A steel front panel carries lamps that draw a power path. Design the printed face that covers this area.

- Datum: the key's centre, x right, z up.
- Eighteen domed lamps, 3 mm across, stand 0.8 proud of the steel. They start at x 34.5, pitch 6.35. Two rows of seven lie at z ±10.9 (four lamps), ±8.5, ±6 and ±3.5; four more follow at z 0.
- Legends are lit from behind at (28.2, ±10.9) and (106.3, 0), and must shine through without an opening.
- The key's stem is 5.4 across; its cap, 11.6 across, comes down to 0.65 from the steel when pressed.
- Flush standoff ends, 4.2 across, at x -11.2, 18.8 and 117.8, z 0, must be hidden.
- The panel ends 20.9 below the key; another module begins at x 144.
- Wiped clean now and then; 4,000 a year.

The pressed key cap leaves 0.65 mm, so the face has to be thin. Self-adhesive polyester film of 0.25 mm leaves 0.4 mm under the cap and lets the lit legends shine through its print.

The lamps get holes of 3.3 mm, 0.15 mm clear a side. That is close enough to hide the larger holes in the steel, and the domes stay visible from the side. The key's hole is 6.3 mm, which clears the stem by 0.45 mm and disappears under the cap.

The film measures 163.6 x 38.4 mm. It runs from x -38 to 125, past the last standoff, and leaves room for print left of the key. Corners are rounded to 2.5 mm, since a sharp corner of film lifts when it is wiped.

All the holes are round and large enough for punches in a steel-rule die, so one stroke cuts outline and holes together and keeps them in register.

The model, in FreeCAD:

```python
"""Path overlay. The key's centre, the brief's datum, lies at (-98.8, 20.9) here; y is the brief's z, and z points out of the panel from the steel's face."""

import FreeCAD as App
import Part
from FreeCAD import Vector

FILM = 0.25
OVERLAY = (163.6, 38.4)
OVERLAY_CORNER = 2.5
OVERLAY_AT = (-55.3, 20.8)
PATH_X, PATH_Z, LAMP_PITCH, LAMP_HOLE = -64.3, 20.9, 6.35, 3.3
PATH_RISE = [10.9, 10.9, 10.9, 10.9, 8.5, 6, 3.5]  # of each source's lamps from the output's line
PATH_LAMPS = [(PATH_X + k * LAMP_PITCH, PATH_Z + way * rise) for way in (1, -1) for k, rise in enumerate(PATH_RISE)]
PATH_LAMPS += [(PATH_X + k * LAMP_PITCH, PATH_Z) for k in range(7, 11)]
PREFERENCE_AT = (-98.8, PATH_Z)
KEY_HOLE = 6.3


def rods(d, z, at=((0, 0),)):
    """Upright cylinders between two heights."""
    return [Part.makeCylinder(d / 2, abs(z[1] - z[0]), Vector(x, y, min(z))) for x, y in at]


corner = Vector(OVERLAY_AT[0] - OVERLAY[0] / 2, OVERLAY_AT[1] - OVERLAY[1] / 2, 0)
overlay = Part.makeBox(OVERLAY[0], OVERLAY[1], FILM, corner)
overlay = overlay.makeFillet(OVERLAY_CORNER, [e for e in overlay.Edges if e.BoundBox.ZLength > FILM / 2])
overlay = overlay.cut(rods(LAMP_HOLE, (0, FILM), PATH_LAMPS))
overlay = overlay.cut(rods(KEY_HOLE, (0, FILM), [PREFERENCE_AT]))

result = overlay
Part.show(result)
```
